- Holds the removable back cover of a robot's torso at its distance from the steel spine.
- Datum: the vertical plane through the spine's middle.
- Spine and crossbar are 30 × 30 mm steel tubes with 2 mm walls, centred on the datum. Their rear wall has a 12.2 mm hole at each place; the front wall is whole.
- The cover's inner face lies 101 mm behind the datum. The cover is 3 mm thick and is held by an M5 × 12 screw from behind.
- Worst load: 110 N sideways at the end, when somebody shoves the robot's back.
- Dry indoor air; the cover comes off for every repair inside.
- Three per robot, 300 a year.

The pillar becomes part of the welded spine, so it is mild steel: 12 mm round bar, sawn, then faced, drilled and tapped on the lathe.

I pass it through the hole in the rear wall and stand it on the inside of the front wall, 13 mm ahead of the datum. Hole and wall then set it square and fix its depth before the weld is laid. Its length follows: 13 + 101 = 114 mm.

A sideways 110 N acts 86 mm from where the bar leaves the tube, so 9.5 N m. A 12 mm bar has a section modulus of 170 mm³ and sees 56 MPa, a quarter of yield.

The M5 thread is 14 mm deep. The screw reaches about 9 mm into it, enough in steel for frequent opening. A 0.5 mm bevel breaks the outer edge.

The part in CadQuery (millimetres):

```python
"""Back pillar, drawn upright: its foot is on z = 0, 13 mm ahead of the datum, and Z points to the robot's rear."""

import cadquery as cq

WALL = 3
BACK_Y = 104
TUBE_WALL = 2
SPINE = 30
PILLAR_D = 12
PILLAR_THREAD = 14
d = PILLAR_D
long = BACK_Y - WALL + SPINE / 2 - TUBE_WALL
deep = PILLAR_THREAD

post = cq.Workplane("XY").circle(d / 2).extrude(long)
post = post.faces(">Z").edges().chamfer(0.5)
post = post.faces(">Z").workplane().hole(5, deep)  # M5
post = post.faces(">Z").workplane().hole(4.2, deep + 3)

result = post
```
